- Task: keep a 59.8 mm pivot pin from creeping out of its cross plate or turning in it. The pin carries a cart's rocking axle beam.
- Datum: the pin's axis, and the cross plate's rear face, from which the pin stands out 20 mm.
- The pin has a slot across its top: floor 22 mm above the axis, 8.4 mm wide, starting 0.2 mm inside the plate's face.
- Two M10 threads in the cross plate, 28 mm to each side and 37 mm above the axis.
- A flange overhangs 71 mm above the axis.
- No outside thrust reaches the pin. The beam's greased bushes drag on it with about 0.27 kN m in normal running, most of which the pin's friction in its plates holds.
- It must come off with the pin in place. 30 a year.

A flat bar lying in the slot does both jobs: its faces stop the pin's travel and its lower edge, on the slot's floor, stops it turning. It slides in from the side, so the pin can stay where it is.

The plate is 8 mm thick for the 8.4 mm slot and lies flat on the cross plate. Its lower edge is 22.2 mm above the axis, 0.2 mm off the slot's floor, so it goes in without force. It is 90 mm wide and ends 54 mm above the axis, well under the flange.

Two 11 mm holes take the M10 bolts, 56 mm apart. Even if the plates gave no help, 0.27 kN m would press one end of the slot's floor, 20 mm off the axis, against the keeper with 13 kN. The nearer bolt then takes about 11.5 kN, 200 MPa of shear on its 58 mm².

S235, laser-cut, tumbled and zinc plated.

The part in build123d (millimetres):

```python
"""Keeper plate."""

from build123d import *

PIN_D = 60
KEEPER_T, KEEPER_BITE, KEEPER_BOLTS = 8, 8, ((-28, 37), (28, 37))
CLEAR = {3: 3.4, 4: 4.5, 6: 6.6, 8: 9, 10: 11, 12: 13.5, 16: 17.5}


def oblong(x0, x1, y0, y1):
    return [(x0, y0), (x1, y0), (x1, y1), (x0, y1)]


outline = oblong(-45, 45, PIN_D / 2 - KEEPER_BITE + 0.2, 54)
t = KEEPER_T
holes = [(CLEAR[10], KEEPER_BOLTS)]

with BuildPart() as piece:
    with BuildSketch():
        with BuildLine():
            Polyline(*outline, close=True)
        make_face()
        for d, places in holes:
            with Locations(*places):
                Circle(d / 2, mode=Mode.SUBTRACT)
    extrude(amount=t, dir=(0, 0, 1))

result = piece.part
```
